At the mouth of a telescopic boom a roller carries the inner tube. This part holds the right end of the roller's pin and is fixed to the outer tube's right side. Datum: the pin's axis, x forward along the boom, y up.
- Pin 25 mm, pushed down with up to 14 kN at this end.
- Outer tube: side wall 4 mm thick, from y 10 to y 190; its end slopes from x 25 at the top to x -35 at the bottom.
- A tie plate under the tube, x -80 to -35, y -2 to 10, must join it.
- A cover plate lies on top at y 190, x -32 to 30.
- Two M4 screws from outside, at x -18, y 110 and 160, hold a slide pad within the tube; their heads may not stand out.
- An M8 screw at x 5, y 71 holds a pipe clamp.
- 200 a year, for outdoor machines.

The roller hangs ahead of the tube's sloping lower edge, so the tube's own wall can't hold its pin. A 12 mm S355 plate, welded to the side, reaches down past the tube to y -30. Around the pin hole 17.5 mm of steel remains below and in front. The pin bears at 14,000 / (25 × 12) = 47 MPa, and tearing out downward would shear 2 × 17.5 × 12 mm² at 33 MPa.

A toe runs back to x -80 so that the tie plate meets it along its whole length. Above the toe the plate narrows to 62 mm, the width of the cover plate.

The thickness also gives the M8 screw a full thread and lets the M4 heads sink below the face. The outline is laser-cut; the pin hole is reamed after welding, in line with the one opposite.

CAD program (CadQuery, mm):

```python
"""Right collar. The origin is the boom's pivot, so the roller pin's axis lies at x 1275, y 122; z = 0 is the face on the tube."""

import cadquery as cq

CLEAR = {3: 3.4, 4: 4.5, 5: 5.5, 6: 6.6, 8: 9, 10: 11, 12: 13.5}  # ISO 273 medium
SMALL_PIN = 25
PLATE = 12  # thickness of this plate and of the tie plate
BOOM_T = 222
OUTER_H = 180
MOUTH = 1300
COLLAR_REAR = 1243
TIE_S = 1195
INNER_H = 150
PAD_PITCH = 50
SHIM_T = 0.5  # none, one or two under each pad set the play between the two tubes
SIDE_PAD_S = 1257
SIDE_PAD_T = 257
ROLLER_D = 50
ROLLER_S = 1275
PIPE_T = 193
CLAMP_S = (160, 1280)
SIDES = (1, -1)  # right, left

BOOM_LOW, BOOM_HIGH = BOOM_T - OUTER_H / 2, BOOM_T + OUTER_H / 2
ROLLER_AT = (ROLLER_S, BOOM_T - INNER_H / 2 - ROLLER_D / 2)


def outlined(thickness, *corners):
    """A polygonal plate; a third number rounds that corner."""
    body = cq.Workplane("XY").polyline([c[:2] for c in corners]).close().extrude(thickness)
    for x, y, *r in corners:
        if r:
            corner = cq.selectors.NearestToPointSelector((x, y, thickness / 2))
            body = body.edges("|Z").edges(corner).fillet(r[0])
    return body


SIDE_PAD_SCREWS = [(SIDE_PAD_S, SIDE_PAD_T + s * PAD_PITCH / 2) for s in SIDES]

plate = outlined(
    PLATE,
    (COLLAR_REAR, BOOM_HIGH),
    (COLLAR_REAR, 170, 10),
    (TIE_S, 150, 10),
    (TIE_S, BOOM_LOW - PLATE, 3),
    (1250, ROLLER_AT[1] - 30, 20),
    (MOUTH + 5, ROLLER_AT[1] - 30, 28),
    (MOUTH + 5, BOOM_HIGH),
)

plate = (
    plate.faces(">Z")
    .workplane(origin=(0, 0, PLATE))
    .pushPoints([ROLLER_AT])
    .hole(SMALL_PIN)
    .pushPoints([(CLAMP_S[1], PIPE_T)])
    .hole(8)
    .pushPoints(SIDE_PAD_SCREWS)
    .cskHole(CLEAR[4], 2 * (1.12 * 4 + SHIM_T), 90)
)

result = plate
```
